This cover closes the motor end of a vacuum pump's cylinder, 1,500 a year, where a steel rotor with three vanes runs against it at 1,440 rpm; from the rotor's axis on that face (from outside x down, y right, z out) the 110 mm bore is centred at (6.36, −6.36). About that centre, at 70 mm radius, M8 screws lie on the diagonals and 6 mm dowels at 90° and 180°, round a 117×3 O-ring; it holds a 30×37×20 mm needle bearing under 660 N and a 30×42×8 mm shaft seal, both within z=37, and a bell with a 48 mm bore seats at z=36, with M8 screws on diagonals 33 mm off axis. An M8×1 banjo feeds oil from below at (48, 0, 26.5) for the bearing and the vane slots' roots, 21 mm off axis, and another returns caught oil to the chamber at (54.2, 17.6, 14).

One piece has to seal the chamber, carry the rotor and line up the motor bell. It is sand cast in iron, which wears well under the vanes and expands much like the steel rotor.

The bearing seat (36.98 mm, a press fit), the 42 mm seal seat and the 47.96 mm spigot all face outward. They can be bored and turned in one set-up, so they share an axis. Both seats have 30° lead-ins for pressing.

Oil enters through a 5 mm way at z = 26.5, where the bearing ends at 26 and the seal starts at 28. It wets the seal, then runs through the bearing. A recess 56 mm across and 3 mm deep in the running face joins the slot roots, so oil driven out by one vane can follow the next.

The return port narrows to a 0.8 mm jet, which limits the gas drawn in behind the oil. The plate is 15.6 mm thick, spot-faced to 14 mm under the screw heads.

The model, in CadQuery:

```python
"""Drive end cover."""

from math import cos, radians, sin, tan
import cadquery as cq

X = cq.Vector(1, 0, 0)
Y = cq.Vector(0, 1, 0)
Z = cq.Vector(0, 0, 1)


class Holes:
    """Mouths, and the way they face; tapped if they have a pitch."""

    def __init__(self, at, out, depth, d, pitch=0):
        self.at, self.out, self.depth, self.d, self.pitch = at, out, depth, d, pitch


def polar(r, angle, about=(0, 0)):
    return about[0] + r * cos(radians(angle)), about[1] + r * sin(radians(angle))


def level(z, points=((0, 0),)):
    return [(x, y, z) for x, y in points]


M8 = (8, 1.25)
M8_FINE = (8, 1)
LEAD_IN = 1.5
LEAD_ANGLE = 30
SAND_DRAFT = 1
SAND_STOCK = 2.5
BLEND = 3
DIAGONALS = (45, 135, 225, 315)
STAGE_L = 90
OFFSET = 9
SEAL_LINE = 135
END, BORE_AT = STAGE_L / 2, polar(OFFSET, SEAL_LINE + 180)
BARREL_R = 67
EAR_CIRCLE = 70
EAR_R = 10
BOLTS = [polar(EAR_CIRCLE, a, BORE_AT) for a in DIAGONALS]
DOWELS = [polar(EAR_CIRCLE, SEAL_LINE + a, BORE_AT) for a in (-45, 45)]
CYLINDER_DOWELS = [Holes(level(s * END, DOWELS), Z * s, 10, 6) for s in (1, -1)]  # H7, drilled and reamed through the covers once the rotor's gap is set
COVER_T, HUB_H, SPIGOT_H, SPIGOT_D, HUB_R, LOBE_R, PLATE_T = 14, 36, 40, 48, 29, 9, 15.6
LOBES, SPIGOT_PLAY = [polar(33, a) for a in DIAGONALS], 0.04
BEARING = (30, 37, 20)
LIP_SEAL = (30, 42, 8)
SHAFT_WAY = Holes(level(SPIGOT_H), Z, SPIGOT_H, 33)
BEARING_SEAT = Holes(level(SPIGOT_H), Z, 34, BEARING[1] - 0.02)  # N7, for a drawn cup
SEAL_SEAT = Holes(level(SPIGOT_H), Z, 12, LIP_SEAL[1])
SEAT_MOUTHS = [(SEAL_SEAT.d, SPIGOT_H), (BEARING_SEAT.d, SPIGOT_H - SEAL_SEAT.depth)]
ROOT_RECESS = Holes(level(0), -Z, 3, 56)  # joins the roots of the slots: the oil that one vane drives out follows the next
COVER_SEATS = Holes(level(PLATE_T, BOLTS), Z, PLATE_T - COVER_T, 16)
COVER_BOLTS = Holes(level(COVER_T, BOLTS), Z, COVER_T, 9)
COVER_DOWELS = Holes(level(PLATE_T, DOWELS), Z, PLATE_T, CYLINDER_DOWELS[0].d)
LOBE_TAPS = Holes(level(HUB_H, LOBES), Z, 18, *M8)
CELL_PORT = polar(57, 252)
RETURN_PORT = Holes([(-CELL_PORT[1], -CELL_PORT[0], 0)], -Z, 4, 0.8)  # the drive end's casting is turned over about the sealing line
FEED_R = 48
FEED_Z = 26.5
FEED_BOSS = 17
FEED_WAY = [Holes([(FEED_R, 0, FEED_Z)], X, *size) for size in ((8.5, *M8_FINE), (31, 5))]


def drill(body, *sets):
    for holes in sets:
        for at in holes.at:
            mouth = cq.Plane(cq.Vector(*at), Y, holes.out)
            body = body.cut(cq.Workplane(mouth).circle(holes.d / 2).extrude(-holes.depth))
            if holes.pitch:
                core = cq.Workplane(mouth).circle((holes.d - holes.pitch) / 2)
                body = body.cut(core.extrude(-holes.depth - 2 * holes.pitch))
    return body


def round_corners(sketch, r):
    """Rounds every sharp corner of a sketch's outline."""
    edges = [edge for face in sketch for edge in face.Edges()]

    def sharp(vertex):
        tangents = [
            edge.tangentAt(t)
            for edge in edges
            for t in (0, 1)
            if (edge.positionAt(t) - vertex.Center()).Length < 0.01
        ]
        return tangents[0].cross(tangents[-1]).Length > sin(radians(5))

    return sketch.vertices().filter(sharp).fillet(r).reset()


def end_cover_casting():
    plate = (
        cq.Sketch()
        .push([BORE_AT])
        .circle(BARREL_R)
        .reset()
        .push([*BOLTS, *DOWELS])
        .circle(EAR_R)
        .reset()
        .clean()
    )
    lobe_x, lobe_y = LOBES[0]
    hub = (
        cq.Sketch()
        .circle(HUB_R)
        .push(LOBES)
        .circle(LOBE_R)
        .reset()
        .push([((lobe_x + LOBE_R) / 2, 0)])
        .rect(lobe_x + LOBE_R, 2 * lobe_y)
        .reset()
        .push([((FEED_R + SAND_STOCK) / 2, 0)])
        .rect(FEED_R + SAND_STOCK, FEED_BOSS)  # boss for the oil feed
        .reset()
        .clean()
    )
    body = (
        cq.Workplane("XY", origin=(0, 0, -SAND_STOCK))
        .placeSketch(round_corners(plate, 5))
        .extrude(SAND_STOCK + PLATE_T, taper=SAND_DRAFT)
        .union(
            cq.Workplane("XY", origin=(0, 0, PLATE_T))
            .placeSketch(round_corners(hub, 4))
            .extrude(SPIGOT_H + SAND_STOCK - PLATE_T, taper=SAND_DRAFT)
        )
    )
    # Fillet the foot of the hub on the plate
    plate_top = body.faces("|Z").faces("<Z[1]").val()
    foot = [edge for wire in plate_top.innerWires() for edge in wire.Edges()]
    return body.newObject(foot).fillet(BLEND)


def banjo_port(jet):
    """Seat and thread of the banjo over a jet."""
    at = [jet.at[0][:2]]
    return Holes(level(COVER_T + 5, at), Z, 5, 16), Holes(level(COVER_T, at), Z, 8.5, *M8_FINE)


def end_cover(jet, lobe_taps):
    body = end_cover_casting().intersect(
        cq.Workplane("XY").box(500, 500, HUB_H, centered=(True, True, False))
    )
    body = body.union(
        cq.Workplane("XY", origin=(0, 0, HUB_H))
        .circle((SPIGOT_D - SPIGOT_PLAY) / 2)
        .extrude(SPIGOT_H - HUB_H)
    )
    body = drill(body, SHAFT_WAY, BEARING_SEAT, SEAL_SEAT, ROOT_RECESS, COVER_SEATS, COVER_BOLTS, COVER_DOWELS, lobe_taps, jet, *banjo_port(jet))
    for d, z in SEAT_MOUTHS:
        mouth_r = d / 2 + LEAD_IN * tan(radians(LEAD_ANGLE))
        body = body.cut(
            cq.Workplane(obj=cq.Solid.makeCone(d / 2, mouth_r, LEAD_IN, cq.Vector(0, 0, z - LEAD_IN)))
        )
    return body


cover = end_cover(RETURN_PORT, LOBE_TAPS).cut(
    cq.Workplane("XY")
    .box(500, 1000, 500, centered=(False, True, False))
    .translate((FEED_R, 0, FEED_Z - FEED_BOSS / 2))
)

result = drill(cover, *FEED_WAY)
```
